A technician swings this handle out by 90 degrees to unlatch a power unit, then pulls the unit from its shelf by it. Measure from the hinge axis: x right, y rearward, z from mid-height. Closed, it points to −x.
- Two hinge pins, plain diameter 2.42, reach inward from ears at z ±14.4 to z ±9.2.
- Open stop: flats on both ears at x 0, y −2.7 to −6, z ±14.4 to ±17.2.
- A latch spring 15 wide ends at y 0.8, its outer face at x 2.2. The swing must draw it 5 mm towards −x, against 7 N.
- Closed, it rests at y 5.5 in a recess from z −17.8 to 21.8. Two snap arms grip a lip 18 high and 1.5 thick at x −53.5 to −49.
- Air intake behind: x −42 to −5.5, z ±13.5.
- 100 N straight pull; 50 N sideways at the grip.
- Yearly need: 200,000.

The handle has to be grip, cam and stop at once, which suits a zinc die casting, nickel plated. It is an open loop 34 high, so air passes through it. The arms are 3.4 wide and the grip bar 5. At 100 N in mid-span the bar sees 100 × 30.6 / 4 / 14.3 = 53 MPa.

A 2 mm bar behind the hinge, 3.8 from the axis, hooks round the outside of the spring. Over 90 degrees it travels 5.3 inward. Two knuckles 5.2 long are drilled 2.5 in one jig, so the holes line up, and they keep 0.25 play to each ear.

The arms end in short lugs whose flats meet the ears when the handle is open. The finger lip has sloped edges that spread the snap arms on closing. The die parts through the cam bar, with 1.5 degrees of draft. In front of the finger lip the parting steps back to y 4, and the front die half forms the grip's outer face. Drafted for the rear half like the rest of the grip, this face would undercut the front one by 1.93 × tan 1.5° = 0.05 mm, so its draft is reversed there between y 2.1 and 4. The ends of the step carry on the slopes of the lip's edges, so that the die halves close without rubbing.

The model, in CadQuery:

```python
"""Handle. Drawn about its hinge; the die parts through the cam bar, level with the front of the arms."""

import math
import cadquery as cq

RECESS_D = 3
LIP_L, LIP_H, LIP_T, LIP_LEAD = 4.5, 18, 1.5, 30  # the handle's finger lip, which two arms of the bezel snap over
PIVOT_X, PIVOT_Y = 49, -8.5
PIN_HOLE = 2.5
HANDLE_H, HANDLE_ARM, GRIP_X, GRIP_W = 34, 3.4, 0, 5
KNUCKLE_R = 2.5
KNUCKLE_L = 5.2
END_PLAY = 0.5
LUG = (-6, -3.3)  # ends of the arms, which meet the ears' noses when the handle is open
TIE = (-7.5, -4.8)  # joins the arms, clear of the latch spring's end when the shelf presses the latch in and the handle is closed
CAM_R, CAM_ANGLE, CAM_D = 3.8, 33, 2  # the bar that draws the latch in
CAM_X = PIVOT_X + CAM_R * math.cos(math.radians(CAM_ANGLE))
CAM_Y = PIVOT_Y + CAM_R * math.sin(math.radians(CAM_ANGLE))
BLOCK_Z = (8.3, 17.2)
DIE_DRAFT = 1.5
EAR_T = 2.8
EAR_Z = BLOCK_Z[1] - EAR_T
HINGE_H = 2 * EAR_Z - END_PLAY

cam, back, tip = (CAM_X - PIVOT_X, CAM_Y - PIVOT_Y), -RECESS_D - PIVOT_Y, GRIP_X - PIVOT_X
arm, knuckle = HANDLE_H / 2 - HANDLE_ARM, HINGE_H / 2 - KNUCKLE_L


def drafted(outline, x0, x1, taper):
    """The outline, centred between x0 and x1, extruded both ways from the parting plane."""
    parting = cq.Workplane("XZ", origin=((x0 + x1) / 2, cam[1], 0))
    front = parting.placeSketch(outline).extrude(5, taper=taper)
    rear = parting.placeSketch(outline).extrude(-5, taper=taper)
    return front.union(rear)


def on_circle(center, radius, angle):
    """The point of a circle at an angle in radians."""
    return (center[0] + radius * math.cos(angle), center[1] + radius * math.sin(angle))


# the loop of grip, arms, tie and knuckles, drafted for the die
end = CAM_R + CAM_D
grip = cq.Sketch().rect(LUG[1] - tip, HANDLE_H).vertices("<X").fillet(2.5)
hinge = cq.Sketch().rect(end - TIE[0], HINGE_H)
window = cq.Sketch().rect(TIE[0] - tip - GRIP_W, 2 * arm).vertices().fillet(2.5)
gap = cq.Sketch().rect(2 * end - TIE[1], 2 * knuckle).vertices().fillet(0.8)
handle = (
    drafted(grip, tip, LUG[1], DIE_DRAFT)
    .union(drafted(hinge, TIE[0], end, DIE_DRAFT))
    .cut(drafted(window, tip + GRIP_W, TIE[0], -DIE_DRAFT))
    .cut(drafted(gap, TIE[1], 2 * end, -DIE_DRAFT))
)

# the side view: straight lines tangent to the knuckle and to the cam bar
a_lug = math.pi + math.acos(KNUCKLE_R / -LUG[0])
a_under = 2 * math.pi + math.radians(CAM_ANGLE) - math.acos((KNUCKLE_R - CAM_D / 2) / CAM_R)
dx, dy = LUG[1] - cam[0], back - cam[1]
a_over = 2 * math.pi + math.atan2(dy, dx) - math.acos(CAM_D / 2 / math.hypot(dx, dy))
side = (
    cq.Workplane("XY", origin=(0, 0, -HANDLE_H))
    .moveTo(tip, cam[1])
    .lineTo(3 * LUG[0], cam[1])
    .lineTo(LUG[0], 0)
    .lineTo(*on_circle((0, 0), KNUCKLE_R, a_lug))
    .threePointArc(
        on_circle((0, 0), KNUCKLE_R, (a_lug + a_under) / 2),
        on_circle((0, 0), KNUCKLE_R, a_under),
    )
    .lineTo(*on_circle(cam, CAM_D / 2, a_under))
    .threePointArc(
        on_circle(cam, CAM_D / 2, (a_under + a_over) / 2),
        on_circle(cam, CAM_D / 2, a_over),
    )
    .lineTo(LUG[1], back)
    .lineTo(tip, back)
    .close()
    .extrude(2 * HANDLE_H)
)
handle = handle.intersect(side)

for way in (-1, 1):  # the faces that meet the noses
    nose = cq.Workplane("XY").box(-LUG[0], KNUCKLE_R, HANDLE_H - HINGE_H / 2)
    handle = handle.cut(nose.translate((LUG[0] / 2, -KNUCKLE_R / 2, way * (HANDLE_H + HINGE_H / 2) / 2)))

# finger lip, its sloped edges carried on to the parting plane
lead = LIP_T * math.tan(math.radians(LIP_LEAD))
step = back - LIP_T - cam[1]
root = LIP_H / 2 + step * math.tan(math.radians(LIP_LEAD))
lip = (
    cq.Workplane("YZ", origin=(tip - LIP_L, 0, 0))
    .polyline([
        (cam[1], -root),
        (back, -LIP_H / 2 + lead),
        (back, LIP_H / 2 - lead),
        (cam[1], root),
    ])
    .close()
    .extrude(LIP_L + GRIP_W / 2)
)

# the front die half fills the space in front of the lip, and the grip's outer face is drafted for it there
front_die = (
    cq.Workplane("XY", origin=(0, 0, -HANDLE_H))
    .polyline([
        (tip, cam[1]),
        (tip - step * math.tan(math.radians(DIE_DRAFT)), back - LIP_T),
        (tip - 2 * LIP_L, back - LIP_T),
        (tip - 2 * LIP_L, cam[1]),
    ])
    .close()
    .extrude(2 * HANDLE_H)
)
handle = handle.union(lip.cut(front_die))

bar_l = HINGE_H - KNUCKLE_L
bar = cq.Workplane("XY", origin=(cam[0], cam[1], -bar_l / 2)).circle(CAM_D / 2).extrude(bar_l)
pin = cq.Workplane("XY", origin=(0, 0, -HINGE_H / 2)).circle(PIN_HOLE / 2).extrude(HINGE_H)

result = handle.union(bar).cut(pin)
```
